A drone motor needs a seat at the end of its arm, in a small box built round the arm's tube. Datum is the centre of the motor's mounting face, with x along the arm.

- Motor: spigot 34 mm in diameter and 3 mm long, four M8 threads on a 64 mm circle at 45° to x, 16 mm deep. Thrust reaches 0.95 kN and torque 65 N m.
- Two upright bulkheads, 12 mm thick, with inner faces at x = ±35. Each has 6.6 mm holes at y = ±33, 6 mm behind the face.
- Two side sheets, 3 mm thick, with inner faces at y = ±42. Each has one 4.5 mm hole at x = 0, also 6 mm behind the face.

The part also sets the bulkheads' distance and keeps them square. It vibrates, outdoors. Make it suit 640 a year.

Motor, bulkheads and sheets all meet on this plate, so it is a milled block of 7075, 70 x 84 x 12 mm. Its ends are the spacers: the bulkheads are drawn hard against them, and so stand parallel.

Mounting face, 34 mm bore and bolt circle are cut in one set-up, which keeps the motor square and centred. Four 9 mm holes pass the M8 screws from behind.

The thickness comes from the edges. An M6 thread in the middle of 12 mm keeps 3 mm of metal on each side. These four threads are 15 mm deep, two and a half diameters, because vibration works on them. At y = ±33 they pass the motor's bolt holes with about 3 mm between.

One M4 thread in each 70 mm edge, 11 mm deep, takes a side sheet. Both mouths of the bore are chamfered 0.5 mm, so that the spigot enters cleanly.

The model, in build123d:

```python
"""Motor plate."""

from functools import cache
from math import cos, radians, sin, tan
from build123d import *

CLEAR = {3: 3.4, 4: 4.5, 5: 5.5, 6: 6.6, 8: 9}  # ISO 273, medium
PITCH = {3: 0.5, 4: 0.7, 5: 0.8, 6: 1, 8: 1.25, 16: 1.5}
LEAD_IN = 0.5
POD_W = 94
BULKHEAD_T = 12
PLATE_L, PLATE_W, PLATE_T, PLATE_SCREW_Y = POD_W - 2 * BULKHEAD_T, 84, 12, 33
PLATE_TAP, SIDE_TAP = 15, 11
MOTOR_SPIGOT = 34
MOTOR_PCD = 64
CENTRED_DOWN = (Align.CENTER, Align.CENTER, Align.MAX)
X = Vector(1, 0, 0)
Y = Vector(0, 1, 0)


def polar(r, angle):
    return r * cos(radians(angle)), r * sin(radians(angle))


def seat(point, way):
    """The place of a screw or nut that bears on point and stands out along way."""
    return Plane(origin=point, z_dir=way).location


def square(pcd):
    return [polar(pcd / 2, 45 + 90 * k) for k in range(4)]


def rims(part, radius, *heights):
    """The round edges of that radius at those heights."""
    return [e for e in part.edges().filter_by(GeomType.CIRCLE) if abs(e.radius - radius) < 0.01 and any(abs(e.arc_center.Z - z) < 0.01 for z in heights)]


def drill_point(d):
    return d / 2 / tan(radians(59))


@cache
def blind_hole(d, depth):
    """The room of a drilled hole, from the origin down."""
    with BuildPart() as hole:
        with BuildSketch(Plane.XZ):
            Polygon((0, 0), (0, -depth - drill_point(d)), (d / 2, -depth), (d / 2, 0), align=None)
        revolve(axis=Axis.Z)
    return hole.part


@cache
def tapped_hole(d, depth):
    """The room of a blind thread: the tap drill goes two pitches deeper."""
    with BuildPart() as hole:
        Cylinder(d / 2, depth, align=CENTRED_DOWN)
        add(blind_hole(d - PITCH[d], depth + 2 * PITCH[d]))
    return hole.part


PLATE_SCREWS = [((i * PLATE_L / 2, j * PLATE_SCREW_Y, -PLATE_T / 2), X * i) for i in (-1, 1) for j in (-1, 1)]
SIDE_SCREWS = [((0, j * PLATE_W / 2, -PLATE_T / 2), Y * j) for j in (-1, 1)]


@cache
def make_motor_plate():
    with BuildPart() as plate:
        Box(PLATE_L, PLATE_W, PLATE_T, align=CENTRED_DOWN)
        Hole(MOTOR_SPIGOT / 2)
        chamfer(rims(plate, MOTOR_SPIGOT / 2, 0, -PLATE_T), LEAD_IN)
        with Locations(*square(MOTOR_PCD)):
            Hole(CLEAR[8] / 2)
        with Locations(*[seat(*s) for s in PLATE_SCREWS]):
            add(tapped_hole(6, PLATE_TAP), mode=Mode.SUBTRACT)  # M6
        with Locations(*[seat(*s) for s in SIDE_SCREWS]):
            add(tapped_hole(4, SIDE_TAP), mode=Mode.SUBTRACT)  # M4
    return plate.part


result = make_motor_plate()
```
